The steering float of a pool cleaner hinges on a bracket that rolls about one of the suction tubes.

Datum: the tube's axis, at the height of the hinge; z up the tube, x forward, y sideways.
- Tube: 42 mm outside; the bracket turns on it freely.
- Weight holder: collar of 49.5 bore, from z = -68 to -58, pressed on and keyed by a block 5 wide and 4.5 high at the front.
- A fixed socket round the tube, 49 outside, ends at z = -68; the bracket's foot stands on its mouth.
- A fixed ring on the tube, 45 outside, from z = 7.5 to 13.5, must keep the bracket down with about 1 mm of end play.
- Float: two eyes on the hinge line x = -26, inner faces at y = ±47.4, outside 27, bore 9.4, 4.5 thick to a recess of 18. They are sprung on without tools.
- The float turns 90° from lying along the tube. Two opposed lugs in each eye, from radius 9 to 13.2 and in to y = 41.8, are there to stop it.
- At that stop a knock gives 4.8 N m in all.
- Chlorinated water; 50,000 a year.

The float has to snap on, turn, and stop hard without breaking its pins. PP bends well enough for the snaps. The mould parts through both pins, so it needs no slide.

Each 9 mm pin is split by a 3.2 mm slot into two prongs 11 mm long. Catches hold 0.8 mm behind the eye. Bending strain is about 1.5 × 2.9 × 0.8 / 11² = 3%, brief and acceptable in PP. The arm's end stands back to y = 41 to give the prongs that length.

Two dogs on opposite sides of each pin meet the lugs as a couple. With 2.4 N m an eye over a 22 mm arm, each lug carries about 108 N on 22 mm², or 5 MPa, and the pin carries only the knock's own force, not its leverage.

The sleeve is 0.1 mm tight in the collar and notched for its key. A recess in its top takes the ring with 1.2 mm of end play. The arms are pockets, open upward, to keep walls even.

The model, in build123d:

```python
"""Pivot bracket. A sleeve on the upper tube, with two hollow arms that end in split snap pins. Z = 0 is the pivot's level."""

from math import radians, tan
from build123d import *

WALL = 3
DRAFT = 0.6
TUBE_D = 42
TUBE_T = 29
UPPER_MOUTH = 148
COLLAR_D = 56
KEY_W, KEY_H = 5, 4.5                       # sets the bracket's angle to the weight holder
SLEEVE_D, SLEEVE_BORE, STRAP_W = 49.6, TUBE_D + 0.6, 27
PIVOT_T, PIVOT_S, PIVOT_Y = 3, 216, 47
PIN_D, PIN_BARB, PIN_BARB_W, PIN_SLIT = 9, 1, 5, 3.2
PIN_ROOT, DOG_H = 41, 8                     # the arm's end stands back to this y, so that the prongs are long; two dogs stand on it
RING_D, RING_L, RING_PLAY = 45, 6, 0.35     # the ring that keeps the bracket down
CARRIER_END_PLAY = 1.2                      # between that ring and the sleeve's shoulder
EYE_D = 27
EYE_T = 6
EYE_SINK = 1.5
EYE_Y = PIVOT_Y + 0.4
LUG_FROM = 9


def turned(points, t=0):
    """A profile of (radius, height) revolved about Z, set off by t."""
    with BuildPart() as solid:
        with BuildSketch(Plane.XZ):
            Polygon(*points, align=None)
        revolve(axis=Axis.Z)
    return solid.part.moved(Pos(t, 0, 0))


def outline(points, radius=0):
    with BuildSketch() as sketch:
        Polygon(*points, align=None)
        if radius:
            fillet(sketch.vertices(), radius)
    face = sketch.sketch.face()
    return face if face.normal_at().Z > 0 else -face


def across(face, reach, taper=0, plane=Plane.XZ):
    """A profile drawn out to both sides of its plane, with draft."""
    with BuildPart() as solid:
        extrude(plane * face, amount=reach, both=True, taper=taper)
    return solid.part


def block(x, y, z):
    return Solid.make_box(x[1] - x[0], y[1] - y[0], z[1] - z[0], Plane((x[0], y[0], z[0])))


def lofted(faces, ruled=True):
    with BuildPart() as solid:
        loft(faces, ruled=ruled)
    return solid.part


def slope(length, angle=DRAFT):
    return length * tan(radians(angle))


def carrier_key(play):
    """The key in the collar, or with play its notch in the foot of the bracket's sleeve"""
    y, high, inner = KEY_W / 2 + play, KEY_H + 2 * play, TUBE_D / 2 + (-1 if play else 1.2)
    with BuildPart() as key:
        extrude(outline([(inner, -y), (COLLAR_D / 2 - 1, -y), (COLLAR_D / 2 - 1, y), (inner, y)]), amount=high, taper=3)
    return key.part


def bracket_arm_plan():
    t = PIVOT_T - TUBE_T
    return [(16, 19), (t + EYE_D / 2 + 3.5, PIN_ROOT), (t - EYE_D / 2, PIN_ROOT), (t - EYE_D / 2, PIN_ROOT - 3), (-19, 11)]


def bracket_pockets():
    with BuildSketch() as pockets:
        add(outline(bracket_arm_plan()))
        offset(amount=-WALL - 0.2, kind=Kind.INTERSECTION)
        add(outline([(-60, 0), (3, 0), (3, PIVOT_Y), (-60, PIVOT_Y)]), mode=Mode.INTERSECT)
        Circle(SLEEVE_D / 2 + 0.1, mode=Mode.SUBTRACT)
        mirror(about=Plane.XZ)
    return [face if face.normal_at().Z > 0 else -face for face in pockets.faces()]


def sleeve_bore():
    foot, top, r, recess = UPPER_MOUTH - PIVOT_S, STRAP_W / 2, SLEEVE_BORE / 2, RING_D / 2 + RING_PLAY
    shoulder = top - RING_L - CARRIER_END_PLAY
    return turned([(0, foot), (r + slope(-foot, 0.8), foot), (r, 0), (r + slope(shoulder, 1), shoulder), (recess, shoulder),
                   (recess + slope(RING_L, 1), top - 0.5), (recess + 0.6, top), (0, top)])


t, foot, r, top = PIVOT_T - TUBE_T, UPPER_MOUTH - PIVOT_S, SLEEVE_D / 2, STRAP_W / 2
catch = EYE_Y + EYE_T - EYE_SINK + 0.1
with BuildPart() as bracket:
    add(across(outline(bracket_arm_plan()), top, 1, Plane.XY))
    # The front wall runs on beside the eye
    eye = EYE_D / 2 + 0.3
    add(across(outline([(t + eye, PIN_ROOT - 2), (t + eye + 5, PIN_ROOT - 2), (t + eye + 0.8, PIVOT_Y - 3), (t + eye, PIVOT_Y - 3)]), top, 1, Plane.XY))
    # Two dogs, on opposite sides of the pin, meet the float's lugs as a couple and so spare the pin
    for way, reach in ((1, eye + 0.5), (-1, EYE_D / 2 - 0.2)):
        add(lofted([Pos(t, 0, z) * outline([(way * (LUG_FROM + lean), PIN_ROOT - 1), (way * (reach - lean), PIN_ROOT - 1), (way * (reach - lean), PIVOT_Y - lean), (way * (LUG_FROM + lean), PIVOT_Y - lean)])
                    for z, lean in ((0, 0), (-way * DOG_H, slope(DOG_H, 1)))]))
    # The front dog is cored from below
    add(turned([(0, -DOG_H), (1.2, -DOG_H), (1.1, -2.4), (0, -2.4)]).moved(Pos(t + (LUG_FROM + eye) / 2 + 0.4, PIN_ROOT + 1.4, 0)), mode=Mode.SUBTRACT)
    pin = turned([(0, PIN_ROOT - 1), (PIN_D / 2 + 0.8, PIN_ROOT - 1), (PIN_D / 2 + 0.8, PIN_ROOT), (PIN_D / 2, PIN_ROOT + 0.8), (PIN_D / 2, catch + 2.4), (PIN_D / 2 - 0.8, catch + 4), (0, catch + 4.1)])
    barb = turned([(0, catch), (PIN_D / 2 + PIN_BARB, catch), (PIN_D / 2 + PIN_BARB, catch + 0.5), (PIN_D / 2 - 0.3, catch + 2.9), (0, catch + 2.9)])
    barb &= block((-PIN_D, PIN_D), (-PIN_BARB_W / 2, PIN_BARB_W / 2), (0, 100))
    add([Pos(t, 0, 0) * Rot(-90, 0, 0) * shape for shape in (pin, barb)])
    with BuildPart(mode=Mode.SUBTRACT):
        slit = outline([(t - PIN_SLIT / 2, PIN_ROOT + 0.15), (t + PIN_SLIT / 2, PIN_ROOT + 0.15), (t + PIN_SLIT / 2, catch + 6), (t - PIN_SLIT / 2, catch + 6)], 1)
        extrude(slit, amount=6, both=True, taper=-1)
    mirror(about=Plane.XZ)
    add(turned([(0, foot), (r - 0.5, foot), (r, foot + 0.5), (r + slope(-top - foot), -top), (r + 0.85, -top), (r + 1.1, 0), (r + 0.85, top), (0, top)]))
    # Each arm is a pocket, open toward the top
    extrude([Pos(0, 0, WALL - top) * face for face in bracket_pockets()], amount=STRAP_W, dir=(0, 0, 1), taper=-1, mode=Mode.SUBTRACT)
    add([sleeve_bore(), carrier_key(0.1).moved(Pos(0, 0, foot))], mode=Mode.SUBTRACT)

result = bracket.part
```
